- Closes the back of a bench instrument between base plate and deck, 204 mm apart, and carries its connectors.
- Datum: middle of the panel's foot, x to the right seen from behind, y up. The panel leans back 5° with the covers beside it, which leave an opening 295 mm wide at the foot and 315 mm at the top.
- Screws come through plate and deck at x = −95, 0 and 95, 13 mm inside the outer face.
- An 80 mm fan blows at it from x = 30, y = 42. A coolant tank stands behind x = −70; its level must be visible.
- To be fitted: snap-in switch (19 × 12.7 mm body), snap-in USB B socket (12.2 × 11.2), an M16 inlet, and an M8 inlet, lamp and button.
- 300 needed yearly.

Snap-in parts want a thin, stiff panel, so I use 1.5 mm steel DC01, laser-cut, bent twice and powder-coated. It is 320 mm wide and backs the opening between the covers over its full height.

The foot and head flanges both point inward, bent through 85° and 95° because the panel leans; they stand at 95° and 85° to it. Each has three pressed-in M4 nuts, so the screws go in from outside the plate and the deck.

In front of the fan are 20 slots of 33 × 5 mm. They open about 3,200 mm², against π × (38² − 15²) = 3,800 mm² in the fan itself. A row of 14 more slots sits higher up. The level window is an upright slot, 70 × 14 mm, at x = −70. Switch and sockets stand together at the upper right, away from the tank, with cut-outs 0.2 mm over their bodies.

The model, in FreeCAD:

```python
"""Rear panel. Outer face on z = 0, y up the panel from the base plate."""

import math
import FreeCAD as App
import Part
from FreeCAD import Vector

WALL = 4
BASE_Z = 17
BASE_REAR_LEAN = 5
PLATE_Z, PLATE_T = BASE_Z + WALL, 5
FLOOR_Z = PLATE_Z + PLATE_T
DECK_Z = 230
REAR_T = 1.5
REAR_HALF = 160
REAR_X = 34.5
REAR_SCREWS_Y, REAR_FOOT_X, REAR_HEAD_X = (-95, 0, 95), 47.5, 29.5
REAR_PARTS = {"switch": (125, 165), "24 V": (125, 125), "12 V": (95, 125), "usb": (95, 165), "lamp": (65, 125), "button": (-110, 80), "window": (-70, 80)}
SINK_Y = -30


def tan(degrees):
    return math.tan(math.radians(degrees))


CLINCH_HOLE = {3: 4.2, 4: 5.4}


def circles(points, d):
    """Cutters for round holes in a sheet that lies on z = 0."""
    return [Part.makeCylinder(d / 2, REAR_T + 2, Vector(x, y, -1)) for x, y in points]


def rectangle(point, wide, high):
    """Cutter for a rectangular hole, centred on the point."""
    x, y = point
    return Part.makeBox(wide, high, REAR_T + 2, Vector(x - wide / 2, y - high / 2, -1))


def slot(point, long, wide):
    """Cutter for an upright slot, centred on the point."""
    x, y = point
    r, h = wide / 2, (long - wide) / 2
    a, b = Vector(x + r, y - h, -1), Vector(x + r, y + h, -1)
    c, d = Vector(x - r, y + h, -1), Vector(x - r, y - h, -1)
    outline = Part.Wire([
        Part.LineSegment(a, b).toShape(),
        Part.Arc(b, Vector(x, y + h + r, -1), c).toShape(),
        Part.LineSegment(c, d).toShape(),
        Part.Arc(d, Vector(x, y - h - r, -1), a).toShape(),
    ])
    return Part.Face(outline).extrude(Vector(0, 0, REAR_T + 2))


def fold(edge, wide, angle, thickness, radius):
    """Gives the bend along an edge of the sheet, and the placement of the flange beyond it:
    x along the edge from its middle, y outward. The flange folds down."""
    hinge, axis = Vector(0, 0, -radius), Vector(-1, 0, 0)
    a, b = Vector(-wide / 2, 0, 0), Vector(wide / 2, 0, 0)
    lift = Vector(0, 0, thickness)
    bend = Part.Face(Part.makePolygon([a, b, b + lift, a + lift, a])).revolve(hinge, axis, angle)
    turned = App.Placement(Vector(0, 0, 0), App.Rotation(axis, angle), hinge)
    return bend.transformed(edge.toMatrix()), edge * turned


def flange(placement, wide, long, thickness, holes=(), d=0, corner=2):
    """A plain flange with round corners, on the placement that fold gave."""
    shape = Part.makeBox(wide, long, thickness, Vector(-wide / 2, 0, 0))
    outer = [e for e in shape.Edges
             if abs(e.CenterOfMass.y - long) < 1e-4 and abs(abs(e.CenterOfMass.x) - wide / 2) < 1e-4]
    shape = shape.makeFillet(corner, outer)
    if holes:
        shape = shape.cut(circles(holes, d))
    return shape.transformed(placement.toMatrix())


lean, r = BASE_REAR_LEAN, REAR_T
high = (DECK_Z - FLOOR_Z) / math.cos(math.radians(lean))
back = [(r + REAR_T) * tan(angle / 2) for angle in (90 - lean, 90 + lean)]
low, top = back[0], high - back[1]

plate = Part.makeBox(2 * REAR_HALF, top - low, REAR_T, Vector(-REAR_HALF, low, 0))
# the cooler's air outlet
cutters = [slot((-SINK_Y + 9 * (i - 4.5), 50 + y), 33, 5) for i in range(10) for y in (-19, 19)]
cutters += [slot((-45 + 9 * (i - 6.5), 170), 26, 5) for i in range(14)]
cutters.append(rectangle(REAR_PARTS["switch"], 19.2, 12.9))
cutters.append(rectangle(REAR_PARTS["usb"], 12.4, 11.4))
cutters.append(slot(REAR_PARTS["window"], 70, 14))
cutters += circles([REAR_PARTS["24 V"]], 16.2)
cutters += circles([REAR_PARTS[name] for name in ("12 V", "button", "lamp")], 8.2)
panel = plate.cut(cutters).translated(Vector(0, 0, -REAR_T))

flanges = []
corners = (REAR_X, REAR_X - (DECK_Z - FLOOR_Z) * tan(lean))
for y, turn, angle, screws_x, corner, set_back in zip((low, top), (180, 0), (90 - lean, 90 + lean), (REAR_FOOT_X, REAR_HEAD_X), corners, back):
    reach = screws_x - corner - set_back
    edge = App.Placement(Vector(0, y, -REAR_T), App.Rotation(Vector(0, 0, 1), turn))
    bend, beyond = fold(edge, 2 * REAR_HALF, angle, REAR_T, r)
    flanges += [bend, flange(beyond, 2 * REAR_HALF, reach + 7, REAR_T, [(x, reach) for x in REAR_SCREWS_Y], CLINCH_HOLE[4])]

result = panel.multiFuse(flanges).removeSplitter()
Part.show(result)
```
